A rocker in a toy dinosaur's neck opens its mouth once a turn, and must give way if a child holds the mouth shut. Datum: the pivot axis, and the shoulder of the pivot post.

The post is 5.4 mm across and 9.35 mm long, pointing right, and ends in a 9 mm screw washer. A rod with a 5.2 mm eye lies 12.25 to 14.95 mm right of the shoulder. It meets the rocker 26.6 mm behind and 4.7 mm below the pivot with the mouth open, then pushes that point up 6.6 mm. The jaw's pad is 14 mm wide, centred 2 mm left of the shoulder. Its contact point goes from 44 ahead and 29 above the pivot, mouth shut, to 37 ahead and 39 above. With the jaw held, the push should stay near 6 N. Yearly number: 200,000.

The two contact places fix a tail 27 mm long and a nose 52 mm from the pivot, so 6.6 mm at the rod becomes about 12.7 mm at the nose. The give has to come from the piece itself, because a separate spring would add parts. I therefore make the front arm a leaf in moulded acetal, which bends far and returns.

The leaf is 9 mm wide and thins from 2.5 mm near the hub to 1.2 mm at the nose. Its last 25 mm also narrow, which spreads the bending. At 6 N the worst place, about 12 mm from the nose, sees 6 x 12/(5.7 x 1.55²/6) = 32 MPa. The price is a little lost opening in normal running.

The nose is a 4.4 mm round that slides on the pad. The hub is 9 mm long with a 5.6 mm bore, so the rocker tips only a little although the rod pulls well to one side. A 5 mm pin on a stout post reaches out to the rod, with a pilot for a screw that keeps it on.

CAD program (CadQuery, mm):

```python
"""Rocker. The jaw rod pulls its tail down, and its nose lifts the jaw carrier's pad. The nose is on a leaf, which gives the whole stroke at 6 N and 32 MPa if the jaw is held shut.

It is drawn with the mouth open. From the pivot axis X runs back, Y up and Z left; Z = 0 is the hub's left face, 0.15 mm right of the post's shoulder.
"""

import math
import cadquery as cq

LEAST_DRAFT = 0.55
PLAY = 0.2
BOSS_D = 5.4
PILOT_D = 2.1
JAW_HINGE, JAW_OPEN = (-106, 187), 30
JAW_PAD_ROOT = (3, -1)
JAW_PAD_SLOPE = -25
YOKE_X = 14.3
LINK_WIDE = 2.7
ROCKER, ROCKER_TAIL, ROCKER_TAIL_TURN, ROCKER_X, ROCKER_NOSE_D, ROCKER_TOUCH = (-41, 151), 27, -10, -2.2, 4.4, 25
ROCKER_WIDE, ROCKER_PIN_D, ROCKER_BLADE = 9, 5, (2.5, 1.2)  # the blade's thickness at the hub and at the nose


def polar(at, length, angle):
    return (at[0] + length * math.cos(math.radians(angle)), at[1] + length * math.sin(math.radians(angle)))


def bearing(a, b):
    return math.degrees(math.atan2(b[1] - a[1], b[0] - a[0]))


def shifted(at, by):
    return (at[0] + by[0], at[1] + by[1])


def post(at, d, tip, root, draft):
    """A round boss or core pin along Z, d across at its tip and wider toward its root."""
    grown = abs(root - tip) * math.tan(math.radians(draft))
    return cq.Solid.makeCone(d / 2, d / 2 + grown, abs(root - tip), cq.Vector(*at, tip), cq.Vector(0, 0, root - tip))


def peg(at, d, root, tip):
    """A peg, or the pin that forms a hole: d across at its root, with the least draft."""
    return post(at, d, root, tip, -LEAST_DRAFT)


def outline(corners, grow):
    """The corners, given anticlockwise, with every side moved outward."""
    points = [cq.Vector(*p) for p in corners]
    sides = [b - a for a, b in zip(points, points[1:] + points[:1])]
    outward = [cq.Vector(s.y, -s.x).normalized() for s in sides]
    return [(p + (outward[k - 1] + outward[k]) * (grow / (1 + outward[k - 1].dot(outward[k])))).toTuple()
            for k, p in enumerate(points)]


def prism(corners, tip, root, grow, draft):
    """An outline drawn along Z with draft: wider toward its root."""
    wider = grow + abs(root - tip) * math.tan(math.radians(draft))
    return (
        cq.Workplane("XY", origin=(0, 0, tip))
        .polyline(outline(corners, grow)).close()
        .workplane(offset=root - tip)
        .polyline(outline(corners, wider)).close()
        .loft(ruled=True)
    )


def turned(p, angle, about=(0, 0)):
    return polar(about, math.dist(about, p), bearing(about, p) + angle)


def on_pad(along, above):
    """A place on the jaw carrier's pad, with the jaw shut."""
    return polar(polar(JAW_PAD_ROOT, along, JAW_PAD_SLOPE), above, JAW_PAD_SLOPE + 90)


def opened(p):
    return shifted(JAW_HINGE, turned(p, JAW_OPEN))


ROCKER_NOSE = opened(on_pad(ROCKER_TOUCH, -ROCKER_NOSE_D / 2))

nose = (ROCKER_NOSE[0] - ROCKER[0], ROCKER_NOSE[1] - ROCKER[1])
pin = polar((0, 0), ROCKER_TAIL, ROCKER_TAIL_TURN)
long, turn, (root, tip), end = math.hypot(*nose), bearing((0, 0), nose), ROCKER_BLADE, -YOKE_X - LINK_WIDE - PLAY - ROCKER_X

tail = (
    cq.Workplane("XY")
    .polyline([turned(p, ROCKER_TAIL_TURN) for p in ((0, -4.4), (ROCKER_TAIL, -3.4), (ROCKER_TAIL, 3.4), (0, 4.4))])
    .close()
    .extrude(-LINK_WIDE)
    .union(cq.Workplane("XY").center(*pin).circle(3.7).extrude(-LINK_WIDE))
)

half = [(3, root / 2 + 0.9), (7, root / 2), (long, tip / 2)]
leaf = prism([(x, -y) for x, y in half] + half[::-1], -ROCKER_WIDE, 0, -0.04, LEAST_DRAFT)
taper = (
    cq.Workplane("XZ")
    .polyline([(0, 1), (long, 1), (long, -LINK_WIDE), (long - 25, -ROCKER_WIDE - 0.1), (0, -ROCKER_WIDE - 0.1)])
    .close()
    .extrude(5, both=True)
)
leaf = leaf.intersect(taper).rotate((0, 0, 0), (0, 0, 1), turn)

nose_pin = cq.Workplane("XY", origin=(*nose, -LINK_WIDE - 0.4)).circle(ROCKER_NOSE_D / 2).extrude(4.4 + LINK_WIDE + 0.4)
tail_pin = (
    cq.Workplane("XY", origin=(*pin, end))
    .circle(ROCKER_PIN_D / 2)
    .extrude(-LINK_WIDE - end)
    .faces("<Z")
    .chamfer(0.3)
)

result = (
    tail
    .union(leaf)
    .union(peg((0, 0), 10, 0, -ROCKER_WIDE))
    .union(nose_pin)
    .union(post(pin, 6.6, 0.3 - YOKE_X - ROCKER_X, -LINK_WIDE, LEAST_DRAFT))
    .union(tail_pin)
    .cut(peg((0, 0), BOSS_D + PLAY + 0.02, 0.1, -ROCKER_WIDE - 1))
    .cut(peg(pin, PILOT_D, end - 0.1, end + 11))
)
```
